- Top of an outrunner motor on a spraying drone: it carries the magnet ring round the stator and drives the propeller.
- Datum: top edge of the steel magnet ring, on the axis. The ring is 88 mm outside and 85 mm inside; its magnets begin 4 mm below the datum.
- Windings reach up to 2 mm below the datum, out to 75 mm across. They need cooling air.
- Shaft: 12.04 mm press seat from 0 to 7, with an 18 mm head resting on top at 7.
- Propeller hub: sits at the same height, 7, on four M3 screws on a 28 mm circle that reach 5.1 mm down.
- Torque 4.5 N m at most, 4,300 rpm. Lift of 133 N passes from hub to shaft.
- Needed: 800 a year.

Lift stays near the shaft, and the outer part carries only torque and the ring. So the bell is a cone: 7 mm thick out to 42 mm across, thinning to 2 mm at the 88 mm rim. 6061 keeps it light, and turning suits a round part that must run true: spigot and shaft bore are cut in one chucking.

The spigot is 84.96 mm across, 3 mm deep and 2.5 mm wide. It centres the magnet ring, ends 1 mm above the magnets and passes outside the windings.

Six 14 mm vents on a 61 mm circle let air through over the windings. They lie between the thick middle and the spigot, with 16.5 mm of metal between neighbours. Four M3 threads go right through the 7 mm, so the hub's screws can't bottom. At a 14 mm radius each takes 4.5 / (4 x 0.014) = 80 N.

CAD program (FreeCAD, mm):

```python
"""Motor bell."""

import math
import FreeCAD as App
import Part
from FreeCAD import Vector

LEAD_IN = 0.5
SLIP = 0.04  # play of a slip or running fit, off the shaft
BEARING_BORE = 12
CAN_D = 88
CAN_WALL = 1.5
BELL_RIM, BELL_HEIGHT, BELL_TOP_D, BELL_SPIGOT = 2, 7, 42, (2.5, 3)
BELL_VENTS, BELL_VENT_D, BELL_VENT_PCD = 6, 14, 61
PROP_PCD = 28


def sind(angle):
    return math.sin(math.radians(angle))


def cosd(angle):
    return math.cos(math.radians(angle))


def on_circle(pcd, count, start=45):
    return [(pcd / 2 * cosd(start + 360 * k / count), pcd / 2 * sind(start + 360 * k / count)) for k in range(count)]


rim, spigot, bore = CAN_D / 2, (CAN_D - 2 * CAN_WALL - SLIP) / 2, BEARING_BORE / 2
corners = [(bore, 0), (spigot - BELL_SPIGOT[0], 0), (spigot - BELL_SPIGOT[0], -BELL_SPIGOT[1]),
           (spigot - LEAD_IN, -BELL_SPIGOT[1]), (spigot, -BELL_SPIGOT[1] + LEAD_IN), (spigot, 0),
           (rim, 0), (rim, BELL_RIM), (BELL_TOP_D / 2, BELL_HEIGHT),
           (bore + LEAD_IN, BELL_HEIGHT), (bore, BELL_HEIGHT - LEAD_IN)]
profile = Part.Face(Part.makePolygon([Vector(r, 0, z) for r, z in corners + corners[:1]]))
bell = profile.revolve(Vector(0, 0, 0), Vector(0, 0, 1), 360)

holes = [Part.makeCylinder(BELL_VENT_D / 2, BELL_HEIGHT, Vector(x, y, 0))
         for x, y in on_circle(BELL_VENT_PCD, BELL_VENTS, 0)]
holes += [Part.makeCylinder(3 / 2, BELL_HEIGHT, Vector(x, y, 0)) for x, y in on_circle(PROP_PCD, 4)]
bell = bell.cut(holes)

result = bell.removeSplitter()
Part.show(result)
```
